- Keeps two drain hoses upright behind a service door. To drain, a person pulls a hose forward out of it, and later pushes it back, with one hand.
- Datum: the deck's top face, midway between the hoses; −y points forward to the door.
- Hoses: soft silicone, 14 mm outside, vertical at x ±14, y 0. Clips, and the taps' stems inside the hoses, leave both soft only from 106 to 115 mm above the deck.
- Tapped M4 holes in the deck at x −56 and −72, y 0.
- Load: the hand's pull, forward, at hose height.
- Disinfectant drips on it.
- One per robot, 300 a year.

Drips of disinfectant and a thin, springless shape point to stainless sheet, 1.5 mm thick, laser-cut and bent twice.

The foot lies on the deck over the two screw holes. A web rises at x −44, clear of the hoses, and an arm reaches across both at 110 mm, about the middle of the soft stretch. The strip is 30 mm wide in the direction of the pull, so the web bends edgewise, where it is stiff, and not across its 1.5 mm. But the hoses stand 30 and 58 mm beside the web, so the pull also twists it: 20 N at the far hose turns it by about 3° and moves the arm there by 3 mm, with 52 MPa of shear. Annealed stainless yields in shear at about 120 MPa, so the web springs back.

Each hose sits in a 14 mm round seat that opens forward through a mouth 11 mm wide. The soft hose has to be pinched by 3 mm to pass, so it stays in while the robot drives, yet comes out by hand without a latch. Both mouths, both seats and the screw holes are cut in the flat.

Square corners and raw laser-cut edges can nick the silicone as it is pinched through, and cut the hand. So the front corners of the mouths, the corners where mouth meets seat and those of the arm's free end are rounded to 3 mm. The blank is deburred on both faces, and all its edges are rounded by about 0.2 mm, before it is bent.

The model, in FreeCAD:

```python
"""Hose holder. Each drain hose is pinched through its mouth; to drain, it is pulled forward and led out of the door.
Drawn where it stands in the robot: the brief's datum is at x 0, y -199, z 292."""

import math

import FreeCAD as App
import Part
from FreeCAD import Vector


def pair(x, y):
    return [(-x, y), (x, y)]


PLATE = 4
CLEAR = {3: 3.4, 4: 4.5, 5: 5.5, 6: 6.6}  # clearance holes, ISO 273
DECK_Z = 288
DECK_TOP = DECK_Z + PLATE
DRAIN_X = 14
HOSE_Y = -199
HOSE_D = 14
HOLDER_T, HOLDER_WEB, HOLDER_TOP, HOLDER_MOUTH, HOLDER_SCREWS = 1.5, -44, 402, 11, [(-56, HOSE_Y), (-72, HOSE_Y)]


def fillet_bends(shape, corners, radius):
    """Round the edges along y that pass through corners, given as x and z."""
    centres = [Vector(x, HOSE_Y, z) for x, z in corners]
    edges = [e for e in shape.Edges if any(e.CenterOfMass.distanceToPoint(c) < 0.01 for c in centres)]
    return shape.makeFillet(radius, edges)


def hose_mouth(x, y, height):
    """A hose's hole with its mouth open toward -y."""
    half = HOLDER_MOUTH / 2
    neck = y - math.sqrt((HOSE_D / 2) ** 2 - half ** 2)
    left, right = Vector(x - half, neck, 0), Vector(x + half, neck, 0)
    arc = Part.Arc(left, Vector(x, y + HOSE_D / 2, 0), right).toShape()
    sides = Part.makePolygon([right, Vector(x + half, y - 20, 0), Vector(x - half, y - 20, 0), left])
    return Part.Face(Part.Wire([arc] + sides.Edges)).extrude(Vector(0, 0, height))


foot, top, web = DECK_TOP + HOLDER_T / 2, HOLDER_TOP, HOLDER_WEB
half_t = HOLDER_T / 2
back, end = HOLDER_SCREWS[1][0] - 8, DRAIN_X + HOSE_D

inner = [(web - half_t, foot + half_t), (web + half_t, top - half_t)]
outer = [(web + half_t, foot - half_t), (web - half_t, top + half_t)]
section = [
    (back, foot - half_t), outer[0], inner[1], (end, top - half_t),
    (end, top + half_t), outer[1], inner[0], (back, foot + half_t),
]
points = [Vector(x, HOSE_Y + 15, z) for x, z in section]
part = Part.Face(Part.makePolygon(points + points[:1])).extrude(Vector(0, -30, 0))
part = fillet_bends(part, inner, HOLDER_T)
part = fillet_bends(part, outer, 2 * HOLDER_T)

holes = [hose_mouth(x, y, top + 2) for x, y in pair(DRAIN_X, HOSE_Y)]
holes += [Part.makeCylinder(CLEAR[4] / 2, top + 2, Vector(x, y, 0)) for x, y in HOLDER_SCREWS]
part = part.cut(holes)

# the arm's corners, which hose and hand pass; all edges are deburred in the flat
corners = [
    e for e in part.Edges
    if abs(e.CenterOfMass.z - top) < 0.01 and abs(e.BoundBox.ZLength - HOLDER_T) < 0.01
]
part = part.makeFillet(3, corners)

result = part
Part.show(result)
```
